Datum: nose tip, middle of the contact side; y back, z up; mm.
- Frame and lower shield of a hand-fitted shielded RJ45 plug. 300,000 a year.
- Jack: nose 11.68 x 6.60, stop face at y 0.7, at most 2.34 ahead of it.
- Latch and cover turn on a 2.0 pin at y 16.6, z 9.3. A knurl on the pin, 2.15 over its crests, bites in one lug and holds it. Latch ears start 5.1 from centre and pull with 75 N. The latch's front runners, 4.6 wide, top at z 7.25, slide between y -0.6 and 1.0.
- Contact insert, 10.0 wide, enters from below. Barbs at y 7.5 and 17.6 rest at z 1.85; its posts stop at z 5.6.
- Board, 8.9 wide, underside z 2.1. Contacts are pressed into it at y 22.7 and 27.7.
- Fork housing, 12.0 wide, y 19.3 to 34.9; hooks at y 25.1, z 2.9.
- Cover skirts 6.38 from centre, windows at y 38.3, z 1.6 to 3.2.
- Cable 5 to 9, held by a tie; the thickest has its axis at z 7.6.
- Earthing plate, fixed under the cover: the tie binds its wings, 9.1 wide, to the cable.

The body must shield, locate its neighbours and take pressing forces, so it is one zinc die casting, nickel plated for good contact.

The nose is open underneath. The insert enters there, and one core can form the bore and the grooves that guide the latch's runners. The bridge over those grooves stands 2.1 ahead of the stop face. Nose side walls are 0.7 to 0.8, which leaves room for the 10.0 insert.

Two lugs, each 1.3 thick, carry the pin. At 75 N the bearing pressure is 75 / (2 x 1.3 x 2.0) = 14 MPa.

Three anvils at y 20.2, 25.2 and 30.2 put both rows of contacts midway between supports. Side windows take the barbs and hooks.

The catches stand 6.67 from centre, so they overlap the skirts by 0.28. Their upper faces slope, so the cover can be pushed on, and a notch under each admits a screwdriver. The rear cradle has grooves that grip the jacket and a downturned end that keeps the tie on.

The part in FreeCAD (millimetres):

```python
"""Body."""

from math import radians, sin, tan
import FreeCAD as App
import Part
from FreeCAD import Vector

WALL = 0.85
EDGE = 0.3
CORNER = 0.4
PLAY = 0.1
DRAFT = 1.0
NOSE_W = 11.68
NOSE_H = 6.6
KEY_W = 6.1
NECK_W = 3.25
WIDTH, NOSE_L, STEP_BACK, STEP_UP = 14.0, 14.1, 0.7, 4.5
BRIDGE_Y, BRIDGE_Z, BAR_Y, BAR_T = (-1.4, 1.6), 8.0, 0.1, 0.6
PIVOT_Y = 16.6
PIVOT_Z = 9.3
PIVOT_HOLE = 2.05
LUG_X, LUG_R, DECK_Z = (3.7, 5.0), 2.5, 7.7
RAMP_Y, RIM_Z, TRAY_Y, REAR_Y, REAR_W = (27.4, 30.4), 7.6, 36.2, 40.1, 12.55
BARB_Y, SILL_Z, WINDOW_L, WINDOW_TOP = (6.8, 16.9), 1.85, 2.7, 3.0  # windows for the carrier
LEG_Y, LEG_WINDOW = 25.1, 1.8  # window for the fork housing
BADGE_AT, BADGE = (33.2, 4.8), 2.8
CATCH_Y, CATCH_L, CATCH_X, CATCH_Z, PRY = 38.3, 1.4, 6.67, (1.8, 2.1, 3.2), (2.5, 1.0)
BORE_W, ROOF_Z, ANVIL_Y, ANVIL_T = 10.1, 5.6, (20.2, 25.2, 30.2), 1.0
CABLE_R, CRADLE_W, CRADLE_Z, TAIL_Y, GRIP_Y, GATE = 4.6, 5.0, 1.8, 43.7, (40.4, 42.0), (4.9, 4.4)
SKIRT_R = 1.0
RUNNER_W = 4.6
CARRIER_L = 19.2
BOARD_W = 8.9
BOARD_Z = 2.1
HOUSING_Y = (19.3, 34.9)
DECK_Y = PIVOT_Y + LUG_R
INSIDE = WIDTH / 2 - WALL
X, Y, Z = Vector(1, 0, 0), Vector(0, 1, 0), Vector(0, 0, 1)


def outline(u, v, *corners):
    """A polygon; a third number rounds that corner."""
    points = [u * c[0] + v * c[1] for c in corners]
    bends = []
    for i, (point, corner) in enumerate(zip(points, corners)):
        if len(corner) == 2:
            bends.append([point])
            continue
        r = corner[2]
        back = (points[i - 1] - point).normalize()
        ahead = (points[(i + 1) % len(points)] - point).normalize()
        angle = back.getAngle(ahead) / 2
        bends.append([
            point + back * (r / tan(angle)),
            point + (back + ahead).normalize() * (r / sin(angle) - r),
            point + ahead * (r / tan(angle)),
        ])
    edges = []
    for bend, following in zip(bends, bends[1:] + bends[:1]):
        if len(bend) == 3:
            edges.append(Part.Arc(*bend).toShape())
        edges.append(Part.LineSegment(bend[-1], following[0]).toShape())
    return Part.Wire(edges)


def prism(wire, start, length):
    """The area in a wire, moved to its start and extruded."""
    return Part.Face(wire.translated(start)).extrude(length)


def span(x0, x1, y0, y1, z0, z1):
    """A box between limits."""
    return Part.makeBox(x1 - x0, y1 - y0, z1 - z0, Vector(x0, y0, z0))


def symmetric(*half):
    return [*half, *[(-u, *rest) for u, *rest in half[::-1]]]


def frustum(x, y0, y1, z, height, taper, *corner):
    """A block from -x to x at z that narrows over its height; a last number rounds its corners."""
    sections = []
    for level, inset in ((z, 0), (z + height, abs(height) * tan(radians(taper)))):
        radius = [r - inset for r in corner]
        section = outline(X, Y, *symmetric((x - inset, y0 + inset, *radius), (x - inset, y1 - inset, *radius)))
        sections.append(section.translated(Z * level))
    return Part.makeLoft(sections, True, True)


def slab(width, *corners):
    """A side profile in (y, z), extruded to a width, with rounded edges."""
    solid = prism(outline(Y, Z, *corners), X * (-width / 2), X * width)
    return solid.makeFillet(EDGE, [e for e in solid.Edges if e.BoundBox.XLength < 0.001])


# nose, tray, narrow rear and bridge
body = slab(
    NOSE_W, (0, 0, 0.8), (DECK_Y, 0), (DECK_Y, NOSE_H), (STEP_BACK, NOSE_H, CORNER), (STEP_BACK, STEP_UP), (0, STEP_UP, CORNER)
)
body = body.fuse(slab(
    WIDTH, (NOSE_L, 0, CORNER), (TRAY_Y, 0, CORNER), (TRAY_Y, RIM_Z, SKIRT_R), (RAMP_Y[1], RIM_Z, 2), (RAMP_Y[0], NOSE_H, 2), (NOSE_L, NOSE_H, CORNER)
))
body = body.fuse(slab(
    REAR_W, (TRAY_Y - 2, 0), (REAR_Y, 0, CORNER), (REAR_Y, CRADLE_Z + 0.5), (REAR_Y - PLAY, RIM_Z, CORNER), (TRAY_Y - 2, RIM_Z)
))
body = body.fuse(slab(
    KEY_W, (BRIDGE_Y[0], STEP_UP, CORNER), (BRIDGE_Y[1], STEP_UP), (BRIDGE_Y[1], BRIDGE_Z), (BRIDGE_Y[0], BRIDGE_Z, CORNER)
))

# deck and hinge lugs
lug_sides = Part.makePolygon([
    Vector(0, NOSE_L, PIVOT_Z),
    Vector(0, NOSE_L, NOSE_H),
    Vector(0, DECK_Y + PLAY, NOSE_H),
    Vector(0, DECK_Y + PLAY, PIVOT_Z),
    Vector(0, DECK_Y, PIVOT_Z),
])
lug_top = Part.Arc(
    Vector(0, DECK_Y, PIVOT_Z), Vector(0, PIVOT_Y, PIVOT_Z + LUG_R), Vector(0, NOSE_L, PIVOT_Z)
).toShape()
lugs = prism(Part.Wire(lug_sides.Edges + [lug_top]), X * -LUG_X[1], X * (2 * LUG_X[1]))
body = body.fuse(lugs).cut(frustum(LUG_X[0], NOSE_L - 1, DECK_Y + 1, DECK_Z, 2 * LUG_R, -DRAFT))

# tray
wide, narrow, shoulder = INSIDE + PLAY / 2, REAR_W / 2 - WALL, HOUSING_Y[1] + 2 * PLAY
tray = (
    frustum(wide, DECK_Y, shoulder, PIVOT_Z, WALL - PIVOT_Z, DRAFT)
    .fuse(frustum(narrow, shoulder - 1, REAR_Y - 1, PIVOT_Z, WALL - PIVOT_Z, DRAFT))
    .removeSplitter()
)
tray = tray.makeFillet(EDGE, [e for e in tray.Edges if e.CenterOfMass.z < PIVOT_Z - 0.01])
body = body.cut(tray)

# the nose is open underneath, where the die's core forms it and the bridge
half = BORE_W / 2 + STEP_UP * tan(radians(DRAFT))
for front, height in ((-1, STEP_UP), (STEP_BACK + BAR_T, ROOF_Z)):
    body = body.cut(frustum(half, front, CARRIER_L + CORNER, 0, height, DRAFT))

# notch for the latch's tongue, and a groove on each side of it for the tongue's runners
notch, groove = NECK_W / 2 + PLAY, RUNNER_W / 2 + PLAY
body = body.cut(prism(
    outline(X, Y, *symmetric((groove, BRIDGE_Y[0] + BAR_T), (groove, BRIDGE_Y[1]), (notch, BRIDGE_Y[1]), (notch, STEP_BACK))),
    Z * STEP_UP,
    Z * (BRIDGE_Z - BAR_T - STEP_UP),
)).cut(span(-notch, notch, BAR_Y, BRIDGE_Y[1], NOSE_H, BRIDGE_Z))

# the rear wall is open wide enough for the earthing plate's wings
body = body.cut(prism(
    outline(X, Z, *symmetric((CRADLE_W / 2, CRADLE_Z + 2), (*GATE, 0.6), (GATE[0], RIM_Z))),
    Y * TRAY_Y,
    Y * (REAR_Y - TRAY_Y),
))

# cable cradle, with a hook that keeps the tie on and ribs that grip the jacket
cradle = prism(
    outline(
        Y,
        Z,
        (REAR_Y - 1.2, CRADLE_Z),
        (TAIL_Y - WALL, CRADLE_Z),
        (TAIL_Y - WALL, CRADLE_Z - 1),
        (TAIL_Y, CRADLE_Z - 1),
        (TAIL_Y, CRADLE_Z + 2),
        (REAR_Y - 1.2, CRADLE_Z + 2),
    ),
    X * (-CRADLE_W / 2),
    X * CRADLE_W,
)
body = body.fuse(cradle).cut(Part.makeCylinder(CABLE_R, TAIL_Y - TRAY_Y, Vector(0, TRAY_Y, RIM_Z), Y))
for y in GRIP_Y:
    body = body.cut(Part.makeCylinder(CABLE_R + EDGE, 1, Vector(0, y, RIM_Z), Y))

# ramped catches for the cover, and a notch under each for a screwdriver
catch = prism(
    outline(X, Z, (REAR_W / 2, CATCH_Z[0]), (CATCH_X, CATCH_Z[0]), (CATCH_X, CATCH_Z[1]), (REAR_W / 2, CATCH_Z[2])),
    Y * (CATCH_Y - CATCH_L / 2),
    Y * CATCH_L,
)
pry = span(REAR_W / 2 - EDGE, REAR_W / 2, CATCH_Y - PRY[0] / 2, CATCH_Y + PRY[0] / 2, 0, PRY[1])
body = body.fuse(catch).fuse(catch.mirror(Vector(0, 0, 0), X))
body = body.cut(pry).cut(pry.mirror(Vector(0, 0, 0), X))

# pivot holes, snap windows and the category panel
body = body.cut(Part.makeCylinder(PIVOT_HOLE / 2, WIDTH, Vector(-WIDTH / 2, PIVOT_Y, PIVOT_Z), X))
for y in BARB_Y:
    body = body.cut(span(-WIDTH / 2, WIDTH / 2, y - WINDOW_L / 2, y + WINDOW_L / 2, SILL_Z, WINDOW_TOP))
body = body.cut(
    span(-WIDTH / 2, WIDTH / 2, LEG_Y - LEG_WINDOW / 2, LEG_Y + LEG_WINDOW / 2, WINDOW_TOP - LEG_WINDOW, WINDOW_TOP)
)
body = body.cut(prism(
    outline(Y, Z, *symmetric((BADGE / 2, -BADGE / 2, CORNER), (BADGE / 2, BADGE / 2, CORNER))),
    Vector(WIDTH / 2, *BADGE_AT),
    X * -0.15,
))

# three anvils under the board, clear of its pads and of the housing's springing legs, take the force of fitting the forks and of terminating
for y in ANVIL_Y:
    body = body.fuse(
        frustum(BOARD_W / 2, y - ANVIL_T / 2, y + ANVIL_T / 2, BOARD_Z, WALL - BOARD_Z, -2 * DRAFT, CORNER)
    )

result = body.removeSplitter()
Part.show(result)
```
